In a shop robot's base, a circuit board has to sit above a finned electronics box, because there is no floor left beside it. Design the support. Datum: the box's centre on the mounting plate, x along the box.

- The box's flange is 150 x 97 mm. Its case is 124 mm long, and its fins reach 44 mm high.
- Plugs leave both ends of the box, up to three abreast. They fill 52 mm of width and reach 36 mm high, and must go in and out with the support in place.
- The plate offers M4 threads at x ±91, y ±35.
- The board is 160 x 80 mm, with M3 holes at x ±72, y ±29, and needs air under its solder joints.
- The box is cooled only by its fins.
- Dry indoor use, with jolts from door sills.
- 200 a year.

The box leaves only its surroundings free, so the support has to straddle it. I fold a hat from 2 mm mild steel, laser-cut and zinc-plated. A printed frame would do as well, but sheet gives thin legs that stay stiff beside a warm box.

Inside, the hat is 160 mm long and 48 mm high, which clears the flange by 5 mm at each end and the fins by 4. A gate 58 mm wide and 40 mm high runs through both ends. It passes three plugs abreast with 3 mm to spare on each side, and turns the two end walls into four legs 12 mm wide. Each leg ends in a foot with a 4.5 mm hole over its M4 thread.

The top is 82 mm wide and takes four pressed-in M3 standoffs in 4.2 mm holes, which hold the board off the metal. Between them the sheet has a 90 x 40 mm window above the fins.

CAD program (FreeCAD, mm):

```python
"""Board rack. Straddles the electronics box on four legs, between which its plugs pass, and carries a board; x runs along the box."""

import math

import FreeCAD as App
import Part
from FreeCAD import Vector

SIDES = (-1, 1)  # left, right; also front, rear


def corners(a, b):
    return [(i * a, k * b) for i in SIDES for k in SIDES]


CLEAR = {3: 3.4, 4: 4.5, 5: 5.5, 6: 6.6, 8: 9, 10: 10.5}
STANDOFF_HOLE = {3: 4.2, 4: 7.1}
THIN = 2
RACK_W, RACK_IN, RACK_END, RACK_H, RACK_GATE, RACK_SCREWS = 82, 80, 98, 50, (58, 40), corners(35, 91)  # the gate passes three USB plugs abreast
BOARD_HOLES = corners(72, 29)


def bore(d, depth, top):
    """A hole's cylinder, from the centre of its top down."""
    return Part.makeCylinder(d / 2, depth, top, Vector(0, 0, -1))


def rounded(points):
    """Face with square corners, given in turn as (point, radius); radius 0 leaves a corner sharp."""
    bends = []
    for i, (p, r) in enumerate(points):
        u = (points[i - 1][0] - p).normalize()
        v = (points[(i + 1) % len(points)][0] - p).normalize()
        middle = p + (u + v) * (r * (1 - math.sqrt(0.5)))
        bends.append((p + u * r, middle, p + v * r))
    edges = []
    for i, (start, middle, end) in enumerate(bends):
        edges.append(Part.LineSegment(bends[i - 1][2], start).toShape())
        if points[i][1] > 0:
            edges.append(Part.Arc(start, middle, end).toShape())
    return Part.Face(Part.Wire(edges))


def hat(inside, height, end, t, y):
    """Section of a hat, parallel to the XZ plane at y: half widths inside and over the feet, and the height inside."""
    points = [
        (-end, 0, 0), (-inside, 0, 2 * t), (-inside, height, t),
        (inside, height, t), (inside, 0, 2 * t), (end, 0, 0),
        (end, t, 0), (inside + t, t, t), (inside + t, height + t, 2 * t),
        (-inside - t, height + t, 2 * t), (-inside - t, t, t), (-end, t, 0),
    ]
    return rounded([(Vector(x, y, z), r) for x, z, r in points])


rack = hat(RACK_IN, RACK_H - THIN, RACK_END, THIN, -RACK_W / 2).extrude(Vector(0, RACK_W, 0))

screws = [bore(CLEAR[4], THIN, Vector(y, -x, THIN)) for x, y in RACK_SCREWS]

window = rounded([(Vector(x, y, RACK_H), 8) for x, y in ((-45, -20), (45, -20), (45, 20), (-45, 20))])
window = window.extrude(Vector(0, 0, -THIN))
standoffs = [bore(STANDOFF_HOLE[3], THIN, Vector(x, y, RACK_H)) for x, y in BOARD_HOLES]

w, h = RACK_GATE[0] / 2, RACK_GATE[1]
gate = rounded([(Vector(-RACK_END, y, z), 5) for y, z in ((-w, -h), (w, -h), (w, h), (-w, h))])
gate = gate.extrude(Vector(2 * RACK_END, 0, 0))

for tool in screws + [window] + standoffs + [gate]:
    rack = rack.cut(tool)

result = rack.removeSplitter()
Part.show(result)
```
